One person lifts a 25 kg vacuum pump by this part, which slides up out of the housing and drops back when released. Heights are from the housing's top face, widths from its centre plane, in mm.
- Load: 25 × 9.81 = 245 N.
- It runs in a space 14 long, between housing and motor flange. Notches in the housing begin 48.7 out, with floors 17 down. The top wall between them is 4 thick and can take the lift.
- Below that wall, 35 to 63 out is free.
- Ribs on the flange, 55 out, back the part down to 31 below the top.
- A fan 112 across turns in the same space, its axis 95 down.
- Raised: at least 45 of finger height. Lowered: below the inlet's face, 28.5 up.
- The housing reaches about 70 °C.
- Quantity: 4,000 a year.

The handle is a bow with two legs and inward hooks. Shoulders rest on the notch floors when it is down. The hook faces then lie 41 mm below the housing's top, and meet the underside of the 4 mm wall after 37 mm of travel. The bar's underside rises from 11 to 48 mm, which gives the finger room. Lowered, the bar ends 21 mm up, below the inlet's face.

It is moulded in PA6-GF30, 13.4 mm thick for 0.3 mm of play on each side, and cored to walls of about 3 mm, the legs from the front below the shoulders and the rest from behind. The bar is 10 mm high. With the load at its middle, 245 N × 98 mm / 4 = 6 N·m gives about 30 N/mm², well below the material's strength.

The hooks' undersides slope, and so pass the fan with 3 mm to spare. The legs reach 27 mm below the hook faces, so when raised their closed feet still meet the ribs' lower ends. The legs' closed back, 3 mm thick, slides on the ribs at every height. Legs cored from behind would turn open cores 6 mm wide to the ribs, which are at most 4 mm wide. If the bar leans forward on the way up, the feet of such legs swing back and catch under the ribs 4 to 5 mm before the hooks meet the wall. The fingers then have only 43 to 44 mm, short of the 45 needed, and the pump can slip by the missing 4 to 5 mm in the hand. The bar's lower edges are rounded by 2 mm for the hand.

The part in build123d (millimetres):

```python
"""Handle, as it lies when lowered.

x runs from the housing's centre plane, y up from the fan's axis (95 below the housing's top face),
z forward from the handle's back, which faces the motor flange.
"""

from build123d import *

CUT = Mode.SUBTRACT
HALF = 67
TOP = 95
DRAFT = 0.6
HOUSING_WALL = 4
HANDLE_T = 13.4
HANDLE_TOP = 116
HANDLE_BAR = 10
HANDLE_GAP = 49
HANDLE_REST = 78
HANDLE_LEG, HANDLE_FOOT, HANDLE_LIFT, HANDLE_EDGE = 61, 27, 37, 2
HOOK_Y = TOP - HOUSING_WALL - HANDLE_LIFT


def rounded(w, h, r, *places):
    with BuildSketch() as s, Locations(*places or [(0, 0)]):
        RectangleRounded(w, h, r)
    return s.sketch


def cornered(corners):
    """A face within clockwise (x, y, radius) corners."""
    with BuildSketch() as s:
        Polygon(*[c[:2] for c in corners[::-1]], align=None)
        for x, y, r in corners:
            fillet(s.vertices().sort_by_distance((x, y, 0))[0], r)
    return s.sketch


def drafted(outline, z0, z1, angle=DRAFT, edge=0, plane=Plane.XY):
    """Each face of an outline drawn from z0 to z1, narrowing by the draft angle, its far edge rounded."""
    solids, axis = [], Axis(plane.origin, plane.z_dir * (z1 - z0))
    for face in outline.faces():
        with BuildPart() as p:
            extrude(plane.offset(z0) * face, abs(z1 - z0), dir=axis.direction)
            draft(p.faces().sort_by(axis)[1:-1], Plane(plane.offset(z0).origin, z_dir=axis.direction), angle)
            if edge:
                fillet(p.faces().sort_by(axis)[-1].edges(), edge)
        solids += p.solids()
    return solids


def handle_outline():
    half = [(HANDLE_GAP, HANDLE_TOP - HANDLE_BAR), (HANDLE_GAP, HOOK_Y), (38, HOOK_Y), (38, HOOK_Y - 8), (55, HANDLE_FOOT), (HANDLE_LEG, HANDLE_FOOT),
            (HANDLE_LEG, HANDLE_REST), (HALF + 1.5, HANDLE_REST), (HALF, HANDLE_TOP)]
    with BuildSketch() as outline:
        Polygon(*half, *[(-x, y) for x, y in half[::-1]], align=None)
        fillet(outline.vertices().group_by(Axis.Y)[-2], 3)
        fillet(outline.vertices().group_by(Axis.Y)[-1], 8)
    return outline.sketch


with BuildPart() as p:
    add(drafted(handle_outline(), 0, HANDLE_T, 1.1))
    fillet(p.faces().sort_by_distance((0, HANDLE_TOP - HANDLE_BAR, HANDLE_T / 2))[0].edges().filter_by(Axis.X), HANDLE_EDGE)
    bar = rounded(31, 4, 1.5, *[(x, HANDLE_TOP - 5) for x in (-33.5, 0, 33.5)])
    hook = cornered([(x, HOOK_Y - down, 1) for x, down in ((41, 3), (49.5, 3), (49.5, 16.5), (41, 7))])
    leg = cornered([(52, HANDLE_REST, 1.5), (58, HANDLE_REST, 1.5), (58, HANDLE_FOOT + 1, 1), (52, HANDLE_FOOT + 8, 1.5)])
    side = hook + rounded(12.5, 31, 1.5, (58, 96.5))
    add(drafted(bar + side + Rot(0, 180, 0) * side, 0, HANDLE_T - 3, 1), mode=CUT)  # cored from behind
    add(drafted(leg + Rot(0, 180, 0) * leg, HANDLE_T, 3, 1), mode=CUT)  # cored from the front: the closed back slides on the flange's ribs

result = p.part
```
